Design the screw that drives the cone of a hand flaring tool; 50,000 are needed a year. It runs in an M12 x 1.5 right-hand thread in a 19 mm long boss, whose top 3 mm is bored out to 12.2 mm, and it must be fitted from above. It pushes on an 8 mm ball lying in the cone. Heights from the ball's top are: a groove 1 mm wide and 11.8 mm in diameter in the cone's 10.2 mm socket, centred at 2.35 mm, its upper edge chamfered 0.3 mm; the cone's back at 5.3 mm; and the boss's top face, where the screw must stop, at 53.15 mm. A DIN 7993 A10 snap ring of 0.8 mm wire, waiting in that groove, must catch the screw as it is pushed in and then pull the cone back. A 7 mm handle rod slides across the top. Thrust reaches 10 kN, torque 15 N m and the return pull about 7 kN.

Cold heading suits this shape and number. The 14.5 x 13 mm head takes about 23 mm of 10.9 mm wire, little enough to upset without buckling, and the thread is rolled on the same diameter. I use 42CrMo4, quenched and tempered to 34 HRC after all cutting, then blackened.

The journal is 10 mm, so it passes the boss's 10.4 mm minor diameter. Its nose tapers from 8 mm to spread the ring. The neck is 9 mm in diameter and 1.4 mm wide, with a square shoulder that reaches 0.1 mm past the wire's middle and so pushes it straight along the axis. At 10 kN the neck sees 157 MPa.

A cup of 4.1 mm radius nearly matches the ball, which spreads the contact. Below the head, 2.5 mm of plain shank runs into the counterbore, so the head can seat. The cross hole is 7.3 mm, countersunk to 10 mm at both ends.

CAD program (FreeCAD, mm):

```python
"""Feed screw. From the lower end up: ball cup, nose, journal with the ring's neck, thread, run-out and cross-drilled head.

Z runs up from the screw's lower end; the ball's top, from which the brief measures, is at Z = CUP_Z, 0.85 mm.
"""

from math import sqrt
import FreeCAD as App
import Part
from FreeCAD import Vector

THREAD_D = 12
CUP_R = 4.1
CUP_D = 5
RING_Z = 3.5
SCREW_LEN, HEAD_D, HEAD_H, HEAD_R, HEAD_FILLET = 67, 14.5, 13, 0.3, 0.5
CROSS_HOLE_D, CROSS_SINK_D = 7.3, 10
BLANK_D, LEAD_IN, RUN_OUT = 10.9, 1, 2.5  # the thread is rolled on a blank of its 6g pitch diameter
JOURNAL_D, JOURNAL_LEN, NOSE_D, NOSE_LEN = 10, 7, 8, 1.8  # the tapered nose spreads the ring
NECK_D, NECK_W, NECK_R = 9, 1.4, 0.1  # wider than the ring, which takes no thrust
CUP_Z = CUP_R - sqrt(CUP_R ** 2 - CUP_D ** 2 / 4)
HEAD_Z = SCREW_LEN - HEAD_H
ROD_Z = SCREW_LEN - HEAD_H / 2
THREAD_TO = HEAD_Z - RUN_OUT


def circles(shape, diameter, *heights):
    """Circular edges of the given diameter at the given heights."""
    return [
        e for e in shape.Edges
        if isinstance(e.Curve, Part.Circle)
        and abs(e.Curve.Radius - diameter / 2) < 1e-4
        and any(abs(e.Curve.Center.z - z) < 1e-4 for z in heights)
    ]


profile = [
    (0, 0), (NOSE_D / 2, 0), (JOURNAL_D / 2, NOSE_LEN),
    (JOURNAL_D / 2, RING_Z - NECK_W / 2), (NECK_D / 2, RING_Z - NECK_W / 2),
    (NECK_D / 2, RING_Z + NECK_W / 2), (JOURNAL_D / 2, RING_Z + NECK_W / 2),
    (JOURNAL_D / 2, JOURNAL_LEN), (THREAD_D / 2, JOURNAL_LEN + LEAD_IN),
    (THREAD_D / 2, THREAD_TO), (BLANK_D / 2, THREAD_TO), (BLANK_D / 2, HEAD_Z),
    (HEAD_D / 2, HEAD_Z), (HEAD_D / 2, SCREW_LEN), (0, SCREW_LEN),
]
outline = Part.makePolygon([Vector(x, 0, z) for x, z in profile + profile[:1]])
screw = Part.Face(outline).revolve(Vector(0, 0, 0), Vector(0, 0, 1), 360)

# bottom of the neck, corner under the head, rims of the head
screw = screw.makeFillet(NECK_R, circles(screw, NECK_D, RING_Z - NECK_W / 2, RING_Z + NECK_W / 2))
screw = screw.makeFillet(HEAD_FILLET, circles(screw, BLANK_D, HEAD_Z))
screw = screw.makeFillet(HEAD_R, circles(screw, HEAD_D, HEAD_Z, SCREW_LEN))

screw = screw.cut(Part.makeSphere(CUP_R, Vector(0, 0, CUP_Z - CUP_R)))

# cross hole, countersunk from both sides
screw = screw.cut(Part.makeCylinder(CROSS_HOLE_D / 2, 2 * HEAD_D, Vector(-HEAD_D, 0, ROD_Z), Vector(1, 0, 0)))
for side in (1, -1):
    # 90 degree cone, CROSS_SINK_D wide at HEAD_D / 2 from the axis
    tip = Vector(side * (HEAD_D - CROSS_SINK_D) / 2, 0, ROD_Z)
    screw = screw.cut(Part.makeCone(0, HEAD_D / 2, HEAD_D / 2, tip, Vector(side, 0, 0)))

result = screw
Part.show(result)
```
